This part closes the tail end of a farm quadcopter's frame and carries both rear arms. Positions are x from the centreline, y to the tail, z from the ground, in mm.

- Rails: 40 mm square tubes with a 36 mm bore, axes at x ±180, z 450, ending at y 172. Cables run on into them.
- Arm hinges at x ±221, y 244, z 450; arms point 40° rearward of sideways. Each fork seats 30 mm behind its hinge, on four M6 at 46 × 37 mm, centred 17 mm to the tail side of the arm's axis and leaning 12° about it. A harness in a 22 mm bush passes between them, and an M5 arm sensor passes 44 mm to the tail side of the axis.
- Legs: 25 mm tubes from below at x ±180, y 191, cross-bolted at z 408.
- Battery plug: two M5 at x ±51, y 218, z 475.
- Power module: four M3 at x ±100, y 240 and 260, z 468.5.
- Tail cover: screws at x ±118, y 253, z 508. Belly pan: M4 from below at x ±66, y 256, z 418.
- Load: 430 N up, 735 mm out from each hinge.
- Rain and wash water get in.
- 20,000 a year.

Each arm bends its seat with 430 N × 765 mm = 329 N m, and everything else hangs on the same few centimetres. One casting joins them without brackets. I choose gravity die-cast A356, aged to T6, because the hinge pads and rail joints must be tough.

The body is an open trough, 50.5 mm deep with a floor and outer wall of 3.5 mm, an inner wall of 5 mm and 1° of draft. Its outer wall thickens to 7 mm toward the pads. The pads are about 8 mm thick, rise above the trough to z 488 and are propped by 6 mm gussets; their faces are milled, since they set the arms' angles. The lower fork screws see about 3 kN each.

Into each rail goes a tongue 72 mm long, milled to 35.4 mm square, which leaves a 0.3 mm glue gap. It has two cheeks and a web, so cables pass above the web and six M5 screws find bosses at its sides. Hollow towers carry the cover's screws, driven from below. Two 10 mm holes drain the trough.

CAD program (build123d, mm):

```python
"""Rear beam. What is named front, and the radio, belongs to the front beam, which shares this code; only the front CHANNEL_REACH shapes this beam too."""

import math
from build123d import *

def both(half):
    """Corners or places at +x, followed by their mirror images."""
    return [*half, *[(-x, *rest) for x, *rest in reversed(half) if x]]


CUT = Mode.SUBTRACT
DRAFT = 1.5
PIN_DRAFT = 0.6
SHUT_OFF = 3  # lean of the cable channels, at whose edges two mould halves meet
CLEAR = {3: 3.4, 3.5: 3.9, 4: 4.5, 5: 5.5, 6: 6.6}  # ISO 273 medium
ARM_Z = 450
ARM_ROOT = {"front": (216, -352), "rear": (221, 244)}
ARM_HEADING = {"front": -29, "rear": 40}
HINGE_TILT = {"front": 18, "rear": 12}
FORK_BACK = -30
FORK_SCREWS = [(y, z) for y in (6, -40) for z in (-18.5, 18.5)]
HARNESS_AT = (-16, 0)
HARNESS_HOLE = 22
SENSOR_AT = (-44, 0)
RAIL_X = 180
RAIL = 40
RAIL_Y = {"front": -270, "rear": 172}
OUTWARD = {"front": -1, "rear": 1}
STUB, STUB_L, STUB_CAST, STUB_LEAD = 35.4, 72, 37, 1.5  # a milled tongue fills each end of a rail, with a glue gap of 0.3
STUB_SCREWS, STUB_SCREW_Z = (10, 30, 62), 443  # from both sides, under the cable channel
BEAM_TOP, BEAM_BOTTOM, BEAM_WALL, PAD_T, PAD_TOP = ARM_Z + STUB_CAST / 2, 418, 3.5, 8.3, 488
PAD_SPAN, PAD_STOCK, BEAM_DRAFT = (-60, 17), 1.9, 1
BEAM_BAY = {"front": [(161, -270, 2), (161, -277, 3), (135, -303, 8)], "rear": [(161, 172, 2), (161, 207.5, 18)]}
TROUGH_BAY = {"front": [(176.4, -305, 2), (158, -296, 8), (141, -306.5, 30)], "rear": [(181, 218.3, 3), (152, 218.3, 0), (104, 212.5, 0)]}
WEB_AT = {"front": -12, "rear": -8}  # the solid corner that ties pad and leg socket begins here, across the pad
END_WALL, END_WALL_X = 7, {"front": (94, 116), "rear": (105, 130)}  # the outer wall thickens toward the pads
GUSSET_T = 6
GUSSETS = {"front": [((180.4, -341), 90, 34), ((158, -386.9), 180, 42)], "rear": [((189.6, 224), 242, 19), ((156, 267.8), 180, 26)]}  # start in the pad, heading, length
LEG_SETBACK, LEG_SOCKET, LEG_BOLT_Z, LEG_SEAT = 19, (396, 447), 408, 17.5
CHANNEL_W, CHANNEL_Z, CHANNEL_REACH = 24, 451, {"front": 36, "rear": 50}  # cable ways into the rails
DRAIN_D, BEAM_DRAINS = 10, {"front": both([(110, -322)]), "rear": both([(82, 224)])}
TOWER_TOP, BEAM_TOWERS = 508, {"front": both([(122, -366)]), "rear": both([(118, 253)])}
PAN_SCREWS = {"front": both([(84, -374)]), "rear": both([(66, 256)])}
LEG_D = 25
UNIT_SCREWS = both([(30, 0)])
RADIO_Z = 440
RADIO_ACCESS_D = 8
POWER_AT = (0, 279, 473.5)
FLIGHT_AT = (0, -345, 436)
PLUG_Y = 218
PLUG_Z = 475
PLUG_SCREWS = both([(51, 0)])
MODULE_AT, MODULE_EARS = {"front": FLIGHT_AT, "rear": POWER_AT}, {"front": both([(75, -15), (75, 15)]), "rear": both([(100, -39), (100, -19)])}
TRAY_FOOT = -5


def lean(depth, angle):
    """How far a face at this angle moves over this depth."""
    return abs(depth) * math.tan(math.radians(angle))


def oblong(x0, x1, y0, y1, radius):
    return [(x1, y0, radius), (x1, y1, radius), (x0, y1, radius), (x0, y0, radius)]


def outline(corners, z=0, inset=0, plane=Plane.XY):
    """A face through corners (x, y, radius), anticlockwise, drawn in by inset. z is its height, or a function of y for a sloping face."""
    flat = [Vector(c[0], c[1]) for c in corners]
    points, radii = [], []
    for k, p in enumerate(flat):
        a, b = (p - flat[k - 1]).normalized(), (flat[(k + 1) % len(flat)] - p).normalized()
        q = p + Vector(-a.Y - b.Y, a.X + b.X) * (inset / (1 + a.dot(b)))
        points.append(plane.from_local_coords((q.X, q.Y, z(q.Y) if callable(z) else z)))
        radius = corners[k][2] if len(corners[k]) > 2 else 0
        radii.append(radius and max(radius - inset * math.copysign(1, a.cross(b).Z), 0.4))
    turns = []
    for k, (p, radius) in enumerate(zip(points, radii)):
        a, b = (points[k - 1] - p).normalized(), (points[(k + 1) % len(points)] - p).normalized()
        half = math.radians(a.get_angle(b)) / 2
        reach = radius / math.tan(half)
        turns.append([p + a * reach, p + (a + b).normalized() * (radius / math.sin(half) - radius), p + b * reach] if radius else [p])
    edges = []
    for k, turn in enumerate(turns):
        edges.append(Edge.make_line(turns[k - 1][-1], turn[0]))
        if len(turn) > 1:
            edges.append(Edge.make_three_point_arc(*turn))
    return Face(Wire(edges))


def drafted(corners, z0, z1, draft=DRAFT, inset=0, plane=Plane.XY):
    """Two sections for a loft that narrows from z0 to z1."""
    return [outline(corners, z0, inset, plane), outline(corners, z1, inset + lean(z1 - z0, draft), plane)]


def stepped(corners, levels, plane=Plane.XY):
    """Sections of one outline at levels (height, inset)."""
    return [outline(corners, z, inset, plane) for z, inset in levels]


def rod(d, z0, z1, at=(0, 0), draft=0, plane=Plane.XY):
    """A round boss or hole, d across at z0, narrowing by its draft toward z1."""
    foot = Plane(plane.from_local_coords((at[0], at[1], z0)), x_dir=plane.x_dir * 0.6 + plane.y_dir * 0.8, z_dir=plane.z_dir * math.copysign(1, z1 - z0))
    if draft:
        return Solid.make_cone(d / 2, d / 2 - lean(z1 - z0, draft), abs(z1 - z0), foot)
    return Solid.make_cylinder(d / 2, abs(z1 - z0), foot)


def rods(d, z0, z1, places, draft=0, plane=Plane.XY):
    return [rod(d, z0, z1, at, draft, plane) for at in places]


def slab(corners, z0, z1, plane=Plane.XY):
    return Solid.extrude(outline(corners, z0, 0, plane), plane.z_dir * (z1 - z0))


def mirrored(corners):
    return [(-x, *rest) for x, *rest in reversed(corners)]


def centred(size, radius, at=(0, 0)):
    return oblong(at[0] - size[0] / 2, at[0] + size[0] / 2, at[1] - size[1] / 2, at[1] + size[1] / 2, radius)


def arm_frame(end, side):
    """x along the arm from its hinge, z up; side is 1 at +x."""
    x, y = ARM_ROOT[end]
    return Pos(side * x, y, ARM_Z) * Rot(0, 0, 90 - side * (90 - ARM_HEADING[end]))


def hinge_frame(end, side):
    """The fork is turned over where the arm folds clockwise."""
    return arm_frame(end, side) * Rot(-side * HINGE_TILT[end] + (180 if side == OUTWARD[end] else 0), 0, 0)


def point(frame, *at):
    return (frame * Pos(*at)).position


def on_pad(end, along, across, radius=0):
    """A corner in plan, from the right-hand hinge: along the arm, and across to its folding side."""
    p = point(arm_frame(end, 1), along, -OUTWARD[end] * across, 0)
    return p.X, p.Y, radius


def from_end(end, corners):
    """Corners listed from the craft's end inward, put anticlockwise."""
    return corners if end == "front" else corners[::-1]


def leg_y(end):
    return RAIL_Y[end] + OUTWARD[end] * LEG_SETBACK


def in_rail(end, step):
    """The y of a place so far into the rails from this end."""
    return RAIL_Y[end] - OUTWARD[end] * step


def stub_screws(end):
    return [(in_rail(end, step), STUB_SCREW_Z) for step in STUB_SCREWS]


def board_posts(end):
    _, y0, z = MODULE_AT[end]
    return [(x, y0 + y) for x, y in MODULE_EARS[end]], z + TRAY_FOOT


def plug_posts(end):
    return [(x, PLUG_Y) for x, _ in PLUG_SCREWS if end == "rear"]


def radio_frame():
    """On the outside of the front beam's front wall: y up the wall, z away from it."""
    wall_y = on_pad("front", FORK_BACK + PAD_STOCK, PAD_SPAN[0])[1]
    return Pos(0, wall_y + lean(BEAM_TOP - RADIO_Z, BEAM_DRAFT), RADIO_Z) * Rot(90 + BEAM_DRAFT, 0, 0)


def radio_holes(end):
    """Diameter, start and end, in the radio's frame, of the holes for its screws and for their driver."""
    back = radio_frame().position.Y - BEAM_BAY["front"][-1][1]
    return [(CLEAR[3], 0, -2 * BEAM_WALL), (RADIO_ACCESS_D, back, back + 2 * BEAM_WALL)] if end == "front" else []


def channels(end):
    """Cable ways along each tongue and over the leg socket; their inner half runs on into the trough."""
    x0, x1 = RAIL_X - CHANNEL_W / 2, RAIL_X + CHANNEL_W / 2
    tip, short, far = (in_rail(end, step) for step in (STUB_L + 2, -CHANNEL_REACH["front"], -CHANNEL_REACH[end]))
    corners = from_end(end, [(x0, far), *([(RAIL_X - 3, far), (RAIL_X - 3, short)] if far != short else []), (x1, short), (x1, tip), (x0, tip)])
    return [corners, mirrored(corners)]


def stub_casting(end, x):
    """Two cheeks and a web, with a boss for each screw."""
    bottom, web, half = BEAM_TOP - STUB_CAST, CHANNEL_Z - BEAM_WALL, CHANNEL_W / 2 + 1
    with BuildPart() as stub:
        loft(drafted(oblong(x - RAIL / 2 + 1.1, x + RAIL / 2 - 1.1, *sorted((in_rail(end, -3), in_rail(end, STUB_L))), 0), BEAM_TOP, bottom, 1))
        loft(drafted(oblong(x - half, x + half, *sorted((in_rail(end, 6), in_rail(end, STUB_L + 5))), 3), bottom, web), mode=CUT)
        for y, _ in stub_screws(end):
            for s in (1, -1):
                loft(drafted(centred((8, 11), 3, (x + s * half, y)), web, bottom))
    return stub.part


def stub_stock(end, x):
    """What the mill takes off round a tongue."""
    with BuildPart() as stock:
        add(slab(centred((RAIL + 4, RAIL + 4), 0, (ARM_Z, x)), RAIL_Y[end], in_rail(end, STUB_L + 1), Plane.ZX))
        levels = [(in_rail(end, step), inset) for step, inset in ((0, 0), (STUB_L - STUB_LEAD, 0), (STUB_L + 1, STUB_LEAD + 1))]
        loft(stepped(centred((STUB, STUB), 0, (ARM_Z, x)), levels, Plane.ZX), ruled=True, mode=CUT)
    return stock.part


def beam_casting(end):
    """A trough with a hinge pad, a leg socket and a rail tongue at each side"""
    out, floor, face = OUTWARD[end], BEAM_BOTTOM + BEAM_WALL, FORK_BACK + PAD_STOCK
    edge, inner, y = RAIL_X + RAIL / 2 - 1, FORK_BACK - PAD_T, leg_y(end)
    shoulder = {"front": [on_pad(end, face, PAD_SPAN[1] + 6, 2), (edge + 4.5, -302, 10), (edge, y - 1, 10)],
                "rear": [on_pad(end, face, PAD_SPAN[1], 2), on_pad(end, FORK_BACK - 1, PAD_SPAN[1] + 3.4, 2), (edge, y + 6, 10)]}[end]
    plan = [on_pad(end, face, PAD_SPAN[0], 3), *shoulder, (edge, RAIL_Y[end], 2), *BEAM_BAY[end]]
    wall_y = plan[0][1]
    (_, y0, _), (_, y1, _) = on_pad(end, inner, 0), on_pad(end, inner, 1)
    trough = [*[(x, wall_y - out * wall, 0) for x, wall in zip(END_WALL_X[end], (BEAM_WALL, END_WALL))],
              on_pad(end, inner, (wall_y - out * END_WALL - y0) / (y1 - y0), 3), on_pad(end, inner, WEB_AT[end], 3), *TROUGH_BAY[end]]
    heel = {"front": [(inner - 1, 20), (inner - 7, 6), (inner, -8)], "rear": [(inner + 0.3, 20)]}[end]
    pad = from_end(end, [on_pad(end, a, b, 2) for a, b in ((inner, (wall_y - out * 0.3 - y0) / (y1 - y0)), (face - 0.1, PAD_SPAN[0] + 0.6), (face - 0.1, 16.5), *heel)])
    posts, post_top = board_posts(end)
    with BuildPart() as beam:
        loft(drafted(both(from_end(end, plan)), BEAM_TOP, BEAM_BOTTOM, BEAM_DRAFT))
        loft(drafted(both(from_end(end, trough)), BEAM_TOP, floor, BEAM_DRAFT), mode=CUT)
        for side in (1, -1):
            x = side * RAIL_X
            loft(drafted(pad if side > 0 else mirrored(pad), BEAM_TOP, PAD_TOP))
            for start, heading, length in GUSSETS[end]:
                foot = Plane(Pos(side * start[0], start[1]) * Rot(0, 0, 90 - side * (90 - heading)))
                loft([outline(oblong(0, reach, -GUSSET_T / 2, GUSSET_T / 2, 0), z, lean(z - BEAM_TOP, DRAFT), foot) for reach, z in ((length, BEAM_TOP), (7, PAD_TOP - 2))])
            add(rod(33, BEAM_BOTTOM, LEG_SOCKET[0], (x, y), 1))
            seat = LEG_SEAT + lean(BEAM_BOTTOM - LEG_BOLT_Z, PIN_DRAFT)
            loft(drafted(oblong(x - seat, x + seat, y - 7, y + 7, 1.5), BEAM_BOTTOM, LEG_SOCKET[0], PIN_DRAFT))
            add(rod(33.5, floor, CHANNEL_Z, (x, y), 1))
            add(stub_casting(end, x))
            add(rod(LEG_D - 2, *LEG_SOCKET, (x, y), DRAFT), mode=CUT)
        for channel in channels(end):
            loft(drafted(channel, BEAM_TOP, CHANNEL_Z, SHUT_OFF), mode=CUT)
            loft(drafted(channel, BEAM_TOP, PAD_TOP + 1, -DRAFT), mode=CUT)
        for x, plug_y in plug_posts(end):
            loft(drafted(centred((12.5, 15), 4, (x, plug_y - 1)), floor, PLUG_Z, 1))
        add(rods(20, floor, TOWER_TOP, BEAM_TOWERS[end], 1.2))
        for x, tower_y in BEAM_TOWERS[end]:  # the floor is doubled round each tower's hole
            loft(drafted(oblong(x - 24, x + 24, *sorted((tower_y - out * 18, wall_y - out * 1.5)), 4), floor, floor + BEAM_WALL, 25))
        add(rods(14, BEAM_BOTTOM, TOWER_TOP - BEAM_WALL, BEAM_TOWERS[end], 1.2), mode=CUT)
        add(rods(8.5, floor, post_top, posts, 0.8))
        add(rods(9, floor, floor + 6, PAN_SCREWS[end], DRAFT))
    return beam.part


end = "rear"

posts, post_top = board_posts(end)
with BuildPart() as part:
    add(beam_casting(end))
    for side in (1, -1):
        pad = Plane(hinge_frame(end, side) * Plane.YZ.location)
        extrude(outline(oblong(-80, 45, -60, 60, 0), FORK_BACK, plane=pad), 5, pad.z_dir, mode=CUT)
        add(rods(6, FORK_BACK, FORK_BACK - 12, FORK_SCREWS, plane=pad) + rods(5, FORK_BACK, FORK_BACK - 14, FORK_SCREWS, plane=pad), mode=CUT)
        add(rod(HARNESS_HOLE, FORK_BACK, FORK_BACK - 12, HARNESS_AT, plane=pad), mode=CUT)
        add(rod(6, FORK_BACK, FORK_BACK - 12, SENSOR_AT, plane=pad), mode=CUT)
        add(rod(LEG_D + 0.1, *LEG_SOCKET, (side * RAIL_X, leg_y(end))), mode=CUT)
        add(stub_stock(end, side * RAIL_X), mode=CUT)
        add(rod(CLEAR[5], side * (RAIL_X - RAIL / 2), side * (RAIL_X + RAIL / 2), (leg_y(end), LEG_BOLT_Z), plane=Plane.YZ), mode=CUT)
    add(rods(5, -RAIL_X - RAIL, RAIL_X + RAIL, stub_screws(end), plane=Plane.YZ), mode=CUT)
    add(rods(5, PLUG_Z, PLUG_Z - 12.5, plug_posts(end)) + rods(DRAIN_D, BEAM_BOTTOM, BEAM_BOTTOM + 5, BEAM_DRAINS[end]), mode=CUT)
    add(rods(CLEAR[4], TOWER_TOP, TOWER_TOP - 5, BEAM_TOWERS[end]), mode=CUT)
    add(rods(3, post_top, post_top - 8, posts), mode=CUT)
    add(rods(4, BEAM_BOTTOM, BEAM_BOTTOM + 10, PAN_SCREWS[end]), mode=CUT)
    for hole in radio_holes(end):
        add(rods(*hole, UNIT_SCREWS, plane=Plane(radio_frame())), mode=CUT)

result = part.part
```
